A toy robot weighing up to 160 g drives over printed card mats on two wheels and counts its wheel turns to know where it is. Design the tyre; at two a robot we need 120,000 a year.

Sizes are from the wheel's axis and middle plane, in mm. The hub has a groove of radius 12.5, 4.5 wide, between flanges of radius 13.6 outside and 13.2 inside. Two lugs, opposite each other, cross the groove; they are 0.7 high, 1.4 wide at the foot and 1.1 at the tip. The running diameter must be 30. Fixed parts stand close round the wheel: a wall 3.95 inward of the middle plane, the drum 2.9 outward of it at the tread's front and rear, the edges of the floor's opening 15.9 from the axis, and the main board 16 above the axis.

The motor gives 19 mN·m at most. A child leaning on the robot loads each wheel with 26 N. The tyre must not creep on the hub, mark the mat or need glue.

Creep on the hub would spoil the count, so the tyre is driven by shape as well as by grip. Two notches in its bore fit the hub's lugs. At the full 19 mN·m they share 19/12.85 = 1.5 N, which is little for rubber.

Silicone of Shore A 55 grips card without marking it. The tyre is pressed in a mould parted at a shoulder, so that no flash lies on the tread.

The bore has a radius of 12.25 mm, 2% under the groove. The tyre is stretched over the flange by hand and stays tight without glue. It fills the groove's 4.5 mm width.

The program draws bore and tread as moulded. The tread grows by about 0.22 mm when the bore is stretched by 0.25 mm. Moulded at a radius of 15 mm, it would make the wheel run at a diameter of 30.4 mm: 1.5% too far at each turn. The tread's radius is therefore 14.8 mm, which gives the 30 mm on the hub.

Above the flanges the sides slope in to a tread 4 mm wide with 0.5 mm rounded edges. A narrow tread keeps the contact, and with it the distance between the wheels, better defined in turns.

CAD program (CadQuery, mm):

```python
"""Tyre, drawn as moulded. Its bore is 2% under the rim, and stretches the tread to its running radius of 15"""

import math

import cadquery as cq

TYRE_W = 4.5
TREAD_W = 4.0
TREAD_R = 14.8  # as moulded; it grows by 0.2 on the hub
HUB_FLANGE_R = 13.6
RIM_R = 12.5
RIM_T = 1.3
TYRE_STRETCH = 0.25
LUG_W = 1.2
LUG_H = 0.7


def lugs():
    """Two lugs across the hub's groove, which carry the torque into the tyre"""
    root, tip = RIM_R - RIM_T / 2, RIM_R + LUG_H
    root_x = (LUG_W + 0.4) / 2
    tip_x = root_x - (tip - root) / math.tan(math.radians(80))
    return (
        cq.Workplane("XY")
        .workplane(offset=-TYRE_W / 2)
        .polyline([(-root_x, root), (root_x, root), (tip_x, tip), (-tip_x, tip)])
        .close()
        .extrude(TYRE_W)
        .mirror("XZ", union=True)
    )


bore, seat = RIM_R - TYRE_STRETCH, TYRE_W / 2
profile = (
    cq.Sketch()
    .polygon([
        (bore, -seat),
        (HUB_FLANGE_R, -seat),
        (TREAD_R, -TREAD_W / 2),
        (TREAD_R, TREAD_W / 2),
        (HUB_FLANGE_R, seat),
        (bore, seat),
        (bore, -seat),
    ])
    .vertices(">X")
    .fillet(0.5)
    .reset()
)
tyre = (
    cq.Workplane("XZ")
    .placeSketch(profile)
    .revolve(360, (0, 0, 0), (0, 1, 0))
    .cut(lugs())
)

result = tyre
```
